At the top of a lift, an idler shaft carries two chains. Each end of it hangs from a beam by a plate, which is also how the chains are tensioned. Design that plate; 300 a year.

Datum: the shaft's axis and the plate's inner face.
- Bearing: an oval flange unit on the inner face, two M12 bolts 144 apart, level with the axis. Its load acts 18 in from that face.
- The shaft ends at the inner face. A washer 46 across and a screw head stand 18 out from there and must stay free. The washers hold the bearings on the shaft, which so ties the two plates together.
- Beam: underside 109.5 above the axis. Two M12 screws, 90 apart, come down through it, centred 10 out from the inner face, and reach 60 below its underside, where each has a nut 10.8 high. Tightening them raises the plate; allow 15 mm.

Worst load is 20 kN downward from the chains at one end.

The plate turns two upright draw screws into a seat for a bearing. I cut it from 20 mm S235: this thickness takes an M12 thread in its edge, with 4 mm of steel on each side, and puts the screws in mid-plate.

It is 190 wide and reaches from 80 above the axis to 45 below, which leaves 29.5 under the beam and 18.7 under the nuts. The edge holes are 55 deep. The screws start with 30.5 of thread engaged and have 24.5 left for take-up.

A slot 50 wide, open below, clears the 46 washer.

Each side carries 10 kN from a bearing bolt 72 out to a draw screw 45 out: 10,000 × 27 = 270 N m. In the plate's own plane the section above the slot is weakest, 55 high and 20 thick: 27 MPa. Each screw sees 119 MPa of tension.

The bearing's load also hangs 28 in from the screws: 20,000 × 28 = 560 N m. The shaft ties the plates together, so this becomes a pull in the shaft and an equal side force on the screws, 89 higher up at the middle of their free length: 560,000 / 89 = 6.3 kN. Across the bearing bolts' holes, where 116 × 20 is left, the plate sees 72 MPa; S235 yields at 235. Each screw bends over the 18.7 between nut and plate: 3,150 × 9.35 = 29 N m, or 310 MPa on its 9.85 core. With the tension that makes about 430 MPa, if the beam holds the screws upright. If it twists, the bending gathers where they enter the plate: 560,000 / 98.7 = 5.7 kN, and 2,840 × 18.7 = 53 N m, or 565 MPa; with the tension about 680. Class 8.8 yields at 640, so the screws must be class 10.9, which yields at 900, and their nuts must be tight.

CAD program (CadQuery, mm):

```python
"""Take-up plate. Hangs on two draw screws, which tension the lift chain.

The origin lies on the shaft's axis and the plate's outer face; +y points down, and the inner face is at z = -20.
"""

import cadquery as cq

HEAVY = 20
UCFL = {30: (148, 80, 117, 12, 13, 31, 40), 40: (175, 100, 144, 12, 14, 36, 51), 50: (216, 133, 184, 16, 20, 44, 59)}
CHAIN_16B = (25.4, 15, 133, 16, 16, 21, 36, 80, 32, 40)
SHAFT_D = 40
SHAFT_HOLE = 50
DECK_Z = 548
TORQUE_EYE = (-155, -60)
TORQUE_LUG = 60
RACE_H = 48
RING_STEP = 8
SEAT_DEPTH = 3
RING_Z = DECK_Z - SEAT_DEPTH
TOWER_TOP = 2880
ROOF_T = 4
FLOOR_UNDER, FLOOR_T = RING_Z + RACE_H + RING_STEP - SEAT_DEPTH, 30
FLOOR_Z, EAVES = FLOOR_UNDER + FLOOR_T, TOWER_TOP - ROOF_T
TIE = 50
LIFT_CENTRES = 77.5 * CHAIN_16B[0]
BRACKET_FOOT = TORQUE_LUG - TORQUE_EYE[1]
LIFT_Z = FLOOR_Z + BRACKET_FOOT
IDLER_Z = LIFT_Z + LIFT_CENTRES
TAKE_UP_X = 45
TAKE_UP_GAP = 30
BOTH = (-1, 1)


def fork(foot, top):
    """A plate whose slot is open toward +y, which is downward here."""
    r = SHAFT_HOLE / 2
    slot = (
        cq.Workplane("XY", origin=(0, -r, -HEAVY))
        .box(SHAFT_HOLE, top + r, HEAVY, centered=(True, False, False))
        .edges("|Z and <Y")
        .fillet(20)
    )
    mouth = cq.selectors.BoxSelector((-r - 1, top - 1, -HEAVY), (r + 1, top + 1, 0))
    return (
        cq.Workplane("XY", origin=(0, -foot, -HEAVY))
        .box(190, foot + top, HEAVY, centered=(True, False, False))
        .edges("|Z and >Y")
        .fillet(10)
        .cut(slot)
        .edges("|Z")
        .edges(mouth)
        .fillet(5)
    )


TAKE_UP_FOOT = round(EAVES - TIE - TAKE_UP_GAP - IDLER_Z)

result = (
    fork(TAKE_UP_FOOT, 45)
    .faces(">Z")
    .workplane(origin=(0, 0, 0))
    .pushPoints([(s * UCFL[SHAFT_D][2] / 2, 0) for s in BOTH])
    .hole(12)
    .faces("<Y")
    .workplane(origin=(0, -TAKE_UP_FOOT, -HEAVY / 2))
    .pushPoints([(s * TAKE_UP_X, 0) for s in BOTH])
    .hole(12, 55)
)
```
